Everything electrical in a small mains centrifuge stands on this floor, which also closes the housing from below; 3,000 a year. From the rotor axis and the floor's top face, x rearward, the housing's rebate is 207.5 x 187.5 mm with 3.5 mm screws at (-94, ±45) and (79.5, ±67), the 56 mm motor stands on grommets for 8 mm holes in 1.5 mm sheet at (0, ±14), M3 standoffs for 4.2 mm holes go at (-80, ±30), (-61, 0) and (-36, ±4), and an M4 earth stud for a 4 mm hole at (30, -42). At the rear, facing outward at x 88.5, it holds a C14 inlet (27.5 x 20 cut-out, y -25, 10 up), a fuse holder (13 across, 12 over flats, y 3, 12 up) and a switch (19.2 x 13, y 27, 12 up), and from inside it overlaps the edges of the housing's notch, 87 mm wide and 23.5 up; cooling air must enter beside the motor and leave along the walls, and leaks must drain at the front.

The floor must be earthed and carry a clinched stud and standoffs, so it is steel. The grommets fix it at 1.5 mm, which also suits the snap-in mains parts. Galvanised sheet stands the odd leak without painting.

Floor and rear panel are one blank with a single bend, so the earth reaches the panel without a joint. The panel is 90 mm wide, and a 2 mm relief slot at each end keeps the bend from tearing the floor. The inlet sits so low that its lower edge is level with the floor, so its cut-out runs on through the bend.

All openings are cut in the same laser pass. Eight slots of 22 x 3 mm beside the motor let air in, eight more at 84 mm radius let it out along the walls, and three at the front drain leaks. The outline leaves 0.35 mm all round in the rebate.

CAD program (FreeCAD, mm):

```python
"""Base plate. z = 0 is the table under the 6 mm feet; the floor's top face is at z = 7.5."""

import math

import FreeCAD as App
import Part
from FreeCAD import Vector

SIDES = (1, -1)
WALL = 2.5
SKIRT = (-114.5, (-111.5, 40), (0, 95), (87, 73), 95.5)  # the housing's outside at its lower rim
BASE_SCREWS = [(x, s * y) for x, y in ((-94, 45), (79.5, 67)) for s in SIDES]
BRAKE_SCREWS = [(-36, s * 4) for s in SIDES]
BASE_Z, BASE_T = 6, 1.5
FLOOR_Z = BASE_Z + BASE_T
PANEL_X, PANEL_W, PANEL_TOP = 88.5, 90, 32
INLET_Y, INLET_CUT, ROCKER_Y, ROCKER_Z, ROCKER_CUT = -25, (27.5, 20), 27, 19.5, (19.2, 13)
INLET_Z = FLOOR_Z + INLET_CUT[1] / 2
FUSE_Y, FUSE_Z, FUSE_HOLE, FUSE_FLATS = 3, ROCKER_Z, 13, 12
VENT, OUTLET_R, OUTLETS, OUTLET_STEP = (22, 3), 84, 4, 18  # the rotor draws air in beside the motor and drives it out along the walls
VENTS, DRAINS = [(x, y) for x in (-9, -3, 3, 9) for y in (-40, 40)], [(-103, -20), (-103, 20), (-90, 0)]
EARTH = (30, -42)
GROMMET_HOLE = 8
MOTOR_SCREWS = [(0, s * 14) for s in SIDES]
BOARD_SCREWS = [(-80, 30), (-80, -30), (-61, 0)]

Z_AXIS = Vector(0, 0, 1)


def circle_through(a, b, c):
    return Part.Arc(Vector(*a, 0), Vector(*b, 0), Vector(*c, 0)).toShape().Curve


def rounding(a, b, radius, inset):
    """Start, middle and end of the corner arc from circle a to circle b, counter-clockwise."""
    along = b.Center - a.Center
    d = along.Length
    along.normalize()
    ra, rb = a.Radius - radius, b.Radius - radius
    t = (ra**2 - rb**2 + d**2) / (2 * d)
    centre = a.Center + along * t + Vector(-along.y, along.x, 0) * math.sqrt(ra**2 - t**2)
    start = (centre - a.Center).normalize()
    end = (centre - b.Center).normalize()
    middle = (start + end).normalize()
    return [centre + v * (radius - inset) for v in (start, middle, end)]


def skirt_plan(inset):
    front, corner, side, heel, back = SKIRT
    flank = circle_through(corner, side, heel)
    nose = circle_through(corner, (front, 0), (corner[0], -corner[1]))
    tail = circle_through(heel, (back, 0), (heel[0], -heel[1]))

    rear = rounding(tail, flank, 6, inset)
    fore = rounding(flank, nose, 14, inset)
    top = flank.Center + Vector(0, flank.Radius - inset, 0)
    half = [rear, [rear[2], top, fore[0]], fore]
    other = [[Vector(p.x, -p.y, 0) for p in reversed(arc)] for arc in reversed(half)]
    arcs = half + [[fore[2], Vector(front + inset, 0, 0), other[0][0]]]
    arcs += other + [[other[-1][2], Vector(back - inset, 0, 0), rear[0]]]
    return Part.Face(Part.Wire([Part.Arc(*arc).toShape() for arc in arcs]))


def slot(length, width):
    """A slot through the floor, along X."""
    r = width / 2
    x = length / 2 - r
    wire = Part.Wire([
        Part.LineSegment(Vector(-x, -r, BASE_Z), Vector(x, -r, BASE_Z)).toShape(),
        Part.Arc(Vector(x, -r, BASE_Z), Vector(x + r, 0, BASE_Z), Vector(x, r, BASE_Z)).toShape(),
        Part.LineSegment(Vector(x, r, BASE_Z), Vector(-x, r, BASE_Z)).toShape(),
        Part.Arc(Vector(-x, r, BASE_Z), Vector(-x - r, 0, BASE_Z), Vector(-x, -r, BASE_Z)).toShape(),
    ])
    return Part.Face(wire).extrude(Vector(0, 0, BASE_T))


def base_floor():
    """The flat floor of the base plate, up to the bend of its rear panel."""
    plan = skirt_plan(WALL / 2 + 0.35)
    plate = plan.translated(Vector(0, 0, BASE_Z)).extrude(Vector(0, 0, BASE_T))
    cuts = [Part.makeBox(20, PANEL_W, BASE_T, Vector(PANEL_X - 2 * BASE_T, -PANEL_W / 2, BASE_Z))]
    for s in SIDES:  # reliefs
        cuts.append(slot(20, 2).translated(Vector(PANEL_X - 2 * BASE_T + 8, s * (PANEL_W / 2 + 1), 0)))
    for places, d in ((MOTOR_SCREWS, GROMMET_HOLE), (BOARD_SCREWS + BRAKE_SCREWS, 4.2), (BASE_SCREWS + [EARTH], 4)):
        for x, y in places:
            cuts.append(Part.makeCylinder(d / 2, BASE_T, Vector(x, y, BASE_Z)))
    vent = slot(*VENT).rotated(Vector(0, 0, 0), Z_AXIS, 90)
    for x, y in VENTS + DRAINS:
        cuts.append(vent.translated(Vector(x, y, 0)))
    for s in SIDES:
        for i in range(OUTLETS):
            angle = 90 * s - OUTLET_STEP * (OUTLETS - 1) / 2 + i * OUTLET_STEP
            cuts.append(vent.translated(Vector(OUTLET_R, 0, 0)).rotated(Vector(0, 0, 0), Z_AXIS, angle))
    return plate.cut(cuts)


def fuse_cut(x, depth):
    """The fuse holder's hole, with two flats against turning."""
    r, w = FUSE_HOLE / 2, FUSE_FLATS / 2
    h = math.sqrt(r**2 - w**2)

    def at(y, z):
        return Vector(x, FUSE_Y + y, FUSE_Z + z)

    wire = Part.Wire([
        Part.Arc(at(w, h), at(0, r), at(-w, h)).toShape(),
        Part.LineSegment(at(-w, h), at(-w, -h)).toShape(),
        Part.Arc(at(-w, -h), at(0, -r), at(w, -h)).toShape(),
        Part.LineSegment(at(w, -h), at(w, h)).toShape(),
    ])
    return Part.Face(wire).extrude(Vector(depth, 0, 0))


root = PANEL_X - 2 * BASE_T
bend_z = FLOOR_Z + BASE_T


def panel_point(x, z):
    return Vector(x, -PANEL_W / 2, z)


# rear panel
c = math.sqrt(0.5)
outer_start = panel_point(root, BASE_Z)
outer_end = panel_point(PANEL_X, bend_z)
inner_start = panel_point(PANEL_X - BASE_T, bend_z)
inner_end = panel_point(root, FLOOR_Z)
top_outer = panel_point(PANEL_X, PANEL_TOP)
top_inner = panel_point(PANEL_X - BASE_T, PANEL_TOP)
profile = Part.Wire([
    Part.Arc(outer_start, panel_point(root + 2 * BASE_T * c, bend_z - 2 * BASE_T * c), outer_end).toShape(),
    Part.LineSegment(outer_end, top_outer).toShape(),
    Part.LineSegment(top_outer, top_inner).toShape(),
    Part.LineSegment(top_inner, inner_start).toShape(),
    Part.Arc(inner_start, panel_point(root + BASE_T * c, bend_z - BASE_T * c), inner_end).toShape(),
    Part.LineSegment(inner_end, outer_start).toShape(),
])
panel = Part.Face(profile).extrude(Vector(0, PANEL_W, 0))

# IEC 60320 C14 snap-in cut-out, run through the bend
inlet = Part.makeBox(5, INLET_CUT[0], INLET_CUT[1] + 2 * BASE_T,
                     Vector(root, INLET_Y - INLET_CUT[0] / 2, INLET_Z - INLET_CUT[1] / 2 - 2 * BASE_T))
rocker = Part.makeBox(5, ROCKER_CUT[0], ROCKER_CUT[1],
                      Vector(root, ROCKER_Y - ROCKER_CUT[0] / 2, ROCKER_Z - ROCKER_CUT[1] / 2))
panel = panel.cut([inlet, rocker, fuse_cut(root, 5)])

result = panel.fuse(base_floor()).removeSplitter()
Part.show(result)
```
